A cement mixer's yoke tilts on this pivot, and the drum's drive shaft passes through it. Distances run from its inner end. The yoke's flattened arm, 7.4 mm thick, is welded round it from 28.75 to 36.15 mm. It turns in two 50 mm plastic bushes in a fixed sleeve; their outer flanges lie at 43.6 and 98.4 mm, and a 1 mm thrust washer with a standard 50 mm shaft circlip holds the outer side. The shaft runs in two 17 x 40 x 12 mm sealed ball bearings, one flush with each end, and the outer end stands at 126 mm. The pivot carries 1,250 N, half of a full batch, in cement dust and without grease.

The bearings set the bore and the bushes set the outside, so this is a thick tube turned from weldable S355 steel. The outside is 49.7 mm, which gives 0.3 mm of play in the dry bushes. Over a 40 mm bearing seat that leaves a wall of about 4.85 mm.

Between the seats the bore narrows to 34.925 mm, which forms the shoulders for both bearings. The outer seat is 12.3 mm deep against 12 mm for the inner, so a 0.3 mm gap stays behind the outer bearing and the two aren't forced against each other.

The circlip groove starts at 99.7 mm: flange, 0.3 mm of play, then the washer. It is 2.15 mm wide and 47 mm across, and lies over the narrow bore, where 6 mm of wall remains. Strength is ample: 1,250 N x 35 mm / 9,110 mm³ = 5 MPa. Seats and journal are masked from the powder coat.

The part in FreeCAD (millimetres):

```python
"""Drive trunnion."""

import FreeCAD as App
import Part
from FreeCAD import Vector

DRIVE_SLOT = 2.15
RIGHT = 452
POST = 50.8
DRIVE_BUSH = (50, 55, 63, 24)
BUSH_FLANGE = 2
THRUST = 1
PLAY, END_PLAY = 0.3, 0.3  # a batch draws the yoke's ends together: the posts follow, so the pulleys stay in line
DRIVE_D = DRIVE_BUSH[0] - PLAY
DRIVE_GROOVE = 47
DRIVE_BORE = 34.925
DRIVE_SLEEVE_L = POST
DRIVE_X, DRIVE_L = 381, 126
JOURNAL_GRIP = 0.01
DRIVE_SLEEVE_X = RIGHT - DRIVE_SLEEVE_L / 2
DRIVE_CLIP = DRIVE_SLEEVE_X + DRIVE_SLEEVE_L + BUSH_FLANGE + END_PLAY + THRUST - DRIVE_X
B6203 = (17, 40, 12)


def turned(*outline):
    """The solid of an outline of (diameter, z) about the z axis."""
    points = [Vector(d / 2, 0, z) for d, z in outline]
    face = Part.Face(Part.makePolygon(points + points[:1]))
    return face.revolve(Vector(0, 0, 0), Vector(0, 0, 1), 360)


d, seat, w, groove = DRIVE_D, B6203[1] - JOURNAL_GRIP, B6203[2], DRIVE_CLIP

result = turned(
    (seat + 1, 0), (d - 1, 0), (d, 0.5),
    (d, groove), (DRIVE_GROOVE, groove), (DRIVE_GROOVE, groove + DRIVE_SLOT), (d, groove + DRIVE_SLOT),
    (d, DRIVE_L - 0.5), (d - 1, DRIVE_L), (seat + 1, DRIVE_L), (seat, DRIVE_L - 1),
    (seat, DRIVE_L - w - END_PLAY), (DRIVE_BORE, DRIVE_L - w - END_PLAY),
    (DRIVE_BORE, w), (seat, w), (seat, 1),
)
Part.show(result)
```
